At each step this foot alone carries a 300 g walking robot, 3 N, on a table top. Origin on the floor under the ankle's roll axis; x forward.

It hangs from a servo. The axis runs fore and aft, 29.5 mm up. The servo's collar, 11.6 mm across, ends at x = 10.8. The horn's hub is 7.2 mm across, x 11.3 to 15; its arm, x 13.5 to 15, tapers from 5.4 to 3.6 mm wide, with the tip centre 16 mm from the axis, and may point any way. The shaft takes an M2 × 6 screw, whose head must seat at x = 16.3.

Above the foot, the servo and its cage fill x −16 to 7 down to 9 mm below the axis, 22 mm to the outside and 12 to the inside; they roll 25° each way. The other foot's axis is 65 mm away.

When the other foot lifts, the centre of mass is about 14 mm inboard of the axis. Make 100 a year.

The weight line comes 14 mm inboard, so the sole needs a good margin beyond that. Tabs reach 22.5 mm to each side, which leaves 8.5 mm, and 20 mm between two such feet. The sole is 57.5 mm long and 4 mm thick, with a window through it and a low wedge for a heel.

A single upright in front takes the horn in a pocket, arm down, with crush ribs against play. The screw head seats on 1.3 mm of plastic over the horn.

PLA printed on the sole needs no tool, but the upright's layers lie across its bending. With all the weight on the heel it sees 3 N × 41.5 mm = 125 N mm. Just below the hub, without the pocket's width, 10.6 × 4.6²/6 = 37 mm³ remains: about 3.3 MPa, low enough. A sloped instep and a gusset stiffen it further.

The shaft still carries that bending alone, as nothing supports the foot behind.

The model, in build123d:

```python
"""Right foot. An open sole with a tab on each side, a wedge for a heel, and an upright that takes the ankle's horn."""

from math import acos, atan2, degrees
from build123d import *

SHAFT_SCREW_SEAT = 16.3  # an M2 x 6 ends 0.5 over the floor of the shaft's thread
HORN_HUB_D = 7.2
HORN_TOP = 15
HORN_T = 1.5
HORN_ROOT_W, HORN_TIP_W, HORN_REACH = 5.4, 3.6, 16  # reach: to the centre of the tip
HORN_PLAY = 0.15
LEAD_IN = 0.4
GRIP = 0.04  # by which a pair of crush ribs is tight on the horn
RIB_R, RIB_RAMP = 0.6, 0.7  # crush ribs take up the play of the horn's pocket
M2_CLEAR = 2.2
SCREW_HEAD_SEAT = 4.5
ANKLE_Z = 29.5
SOLE_T, FOOT_HALF, HEEL_X = 4, 13, -26.5
SOLE_EDGE = [(HEEL_X, FOOT_HALF), (-10, FOOT_HALF), (-8, 16.5), (-2, 22.5), (5, 22.5), (10.5, 17), (12.7, FOOT_HALF), (23.5, FOOT_HALF), (27.5, 11.3), (31, 3.5)]
SOLE_BEVEL_Y, TOE_BEVEL_X, SOLE_TIP_T = 17, 27.5, 2
SOLE_WINDOW_X, SOLE_WINDOW_Y, SOLE_WINDOW_R = (-19, 6.5), (-2, 8.5), 3
SOLE_NOTCH_X, SOLE_NOTCH_Y, SOLE_NOTCH_R = (-15, -9.5), 10.3, 1.5  # the window is wider in front of the heel
SOLE_HOLE, SOLE_HOLE_D = (3.3, -6), 2
UPRIGHT_R, FOOT_COLLAR_X = 5, 11.2
FRONT_UPRIGHT_X, FRONT_SHOULDER_Z, INSTEP_X = (12.7, 17.3), 17.5, 23.5
GUSSET_TOP, GUSSET_HALF = 26.5, 8  # a facet from under the screw down to the instep
HEEL_H, HEEL_TOP_X, HEEL_FOOT_X, HEEL_CHAMFER = 16, -22.5, -13.5, (4, 2)  # chamfer: across, down
HEEL_GROOVE_Y, HEEL_GROOVE = (2.5, 7), 1.5  # runs down the heel's slope into the window
HORN_COLLAR_D = 10
CUT = Mode.SUBTRACT
STAND = (Align.CENTER, Align.CENTER, Align.MIN)
X = Vector(1, 0, 0)
Z = Vector(0, 0, 1)


def side_plane(y):
    """Sketches in (x, z); it extrudes toward -y."""
    return Plane.XZ.offset(-y)


def front_plane(x):
    """Sketches in (y, z); it extrudes toward +x."""
    return Plane.YZ.offset(x)


def boss(at, way, d, length, mode=Mode.ADD):
    with Locations(Plane(at, z_dir=way)):
        Cylinder(d / 2, length, align=STAND, mode=mode)


def bore(at, way, d, depth):
    """A hole with a lead-in at its mouth."""
    with Locations(Plane(at, z_dir=way)):
        Cylinder(d / 2, depth, align=STAND, mode=CUT)
        Cone(d / 2 + LEAD_IN, d / 2, LEAD_IN, align=STAND, mode=CUT)


def outline(plane, points):
    with BuildSketch(plane) as shape:
        with BuildLine():
            Polyline(*points, close=True)
        make_face()
    return shape.sketch


def prism(plane, points, depth, mode=Mode.ADD):
    extrude(outline(plane, points), depth, dir=plane.z_dir, mode=mode)


def crush_rib(start, way, length, out, play):
    """A round rib along way, with a ramp at each end. It starts on the face that it grips; out points from there to the pocket's wall, play away."""
    foot = RIB_R - play - 0.1
    with BuildSketch(Plane(Vector(start) + out * (RIB_R - GRIP / 2), x_dir=out, z_dir=out.cross(way))) as section:
        Polygon((0, 0), (foot, 0), (RIB_R, RIB_RAMP), (RIB_R, length - RIB_RAMP), (foot, length), (0, length), align=None)
    revolve(section.sketch, Axis(Vector(start) + out * (RIB_R - GRIP / 2), way))


def horn_outline(plane, play=0.0):
    """Hub and arm of a horn; the arm lies along the plane's x."""
    root, tip = HORN_ROOT_W / 2 + play, HORN_TIP_W / 2 + play
    with BuildSketch(plane) as shape:
        Polygon((0, -root), (HORN_REACH, -tip), (HORN_REACH, tip), (0, root), align=None)
        Circle(HORN_HUB_D / 2 + play)
        with Locations((HORN_REACH, 0)):
            Circle(tip)
    return shape.sketch


def horn_pocket(floor, toward, arm, depth):
    """The seat of a horn, open toward the servo, with a lead-in round the hub and crush ribs on both sides of hub and tip."""
    extrude(horn_outline(Plane(floor, x_dir=arm, z_dir=toward), HORN_PLAY), depth, dir=toward, mode=CUT)
    bore(Vector(floor) + toward * depth, -toward, HORN_HUB_D + 2 * HORN_PLAY, depth)
    for out in (arm.cross(toward), toward.cross(arm)):
        for reach, width in ((0, HORN_HUB_D), (HORN_REACH, HORN_TIP_W)):
            crush_rib(Vector(floor) + arm * reach + out * width / 2 - toward * RIB_RAMP, toward, HORN_T + RIB_RAMP, out, HORN_PLAY)


back, front = FRONT_UPRIGHT_X
tab, toe = max(y for _, y in SOLE_EDGE), SOLE_EDGE[-1][0]
with BuildPart() as foot:
    prism(Plane.XY, SOLE_EDGE + [(x, -y) for x, y in reversed(SOLE_EDGE)], SOLE_T)
    prism(side_plane(FOOT_HALF), [(HEEL_X, SOLE_T), (HEEL_FOOT_X, SOLE_T), (HEEL_TOP_X, HEEL_H), (HEEL_X, HEEL_H)], 2 * FOOT_HALF)
    prism(side_plane(tab), [(TOE_BEVEL_X, SOLE_T), (toe, SOLE_TIP_T), (toe, SOLE_T)], 2 * tab, CUT)
    for s in (-1, 1):
        prism(front_plane(HEEL_X), [(s * SOLE_BEVEL_Y, SOLE_T), (s * tab, SOLE_TIP_T), (s * tab, SOLE_T)], toe - HEEL_X, CUT)
        corner = [(s * (FOOT_HALF - HEEL_CHAMFER[0]), HEEL_H), (s * FOOT_HALF, HEEL_H - HEEL_CHAMFER[1]), (s * FOOT_HALF, HEEL_H)]
        prism(front_plane(HEEL_X), corner, HEEL_FOOT_X - HEEL_X, CUT)
    groove = [(HEEL_FOOT_X, SOLE_T), (HEEL_TOP_X, HEEL_H), (HEEL_TOP_X - HEEL_GROOVE, HEEL_H), (HEEL_FOOT_X - HEEL_GROOVE, SOLE_T)]
    prism(side_plane(HEEL_GROOVE_Y[1]), groove, HEEL_GROOVE_Y[1] - HEEL_GROOVE_Y[0], CUT)
    with BuildSketch():
        for xs, ys, r in ((SOLE_WINDOW_X, SOLE_WINDOW_Y, SOLE_WINDOW_R), (SOLE_NOTCH_X, (0, SOLE_NOTCH_Y), SOLE_NOTCH_R)):
            with Locations((sum(xs) / 2, sum(ys) / 2)):
                RectangleRounded(xs[1] - xs[0], ys[1] - ys[0], r)
        with Locations(SOLE_HOLE):
            Circle(SOLE_HOLE_D / 2)
    extrude(amount=HEEL_H, mode=CUT)
    # The upright is square to its shoulders, then tapers to a round top
    rise = ANKLE_Z - FRONT_SHOULDER_Z
    touch = Vector(UPRIGHT_R, 0).rotate(Axis.Z, degrees(acos(UPRIGHT_R / Vector(FOOT_HALF, rise).length) - atan2(rise, FOOT_HALF))) + Vector(0, ANKLE_Z)
    with BuildSketch(front_plane(back)):
        with BuildLine():
            Polyline((-touch.X, touch.Y), (-FOOT_HALF, FRONT_SHOULDER_Z), (-FOOT_HALF, 0), (FOOT_HALF, 0), (FOOT_HALF, FRONT_SHOULDER_Z), touch)
            ThreePointArc(touch, (0, ANKLE_Z + UPRIGHT_R), (-touch.X, touch.Y))
        make_face()
    extrude(amount=front - back)
    prism(side_plane(FOOT_HALF), [(front, SOLE_T), (INSTEP_X, SOLE_T), (front, FRONT_SHOULDER_Z)], 2 * FOOT_HALF)
    gusset = [(back, -GUSSET_HALF), (INSTEP_X, -GUSSET_HALF), (INSTEP_X, GUSSET_HALF), (back, GUSSET_HALF)]
    loft([outline(Plane.XY.offset(SOLE_T), gusset).face(), Vertex(front, 0, GUSSET_TOP)])
    boss((FOOT_COLLAR_X, 0, ANKLE_Z), X, HORN_COLLAR_D, back - FOOT_COLLAR_X)
    horn_pocket((HORN_TOP, 0, ANKLE_Z), -X, -Z, HORN_TOP - FOOT_COLLAR_X)
    boss((front, 0, ANKLE_Z), -X, M2_CLEAR, front - back, CUT)
    boss((SHAFT_SCREW_SEAT, 0, ANKLE_Z), X, SCREW_HEAD_SEAT, front - SHAFT_SCREW_SEAT, CUT)

result = foot.part
```
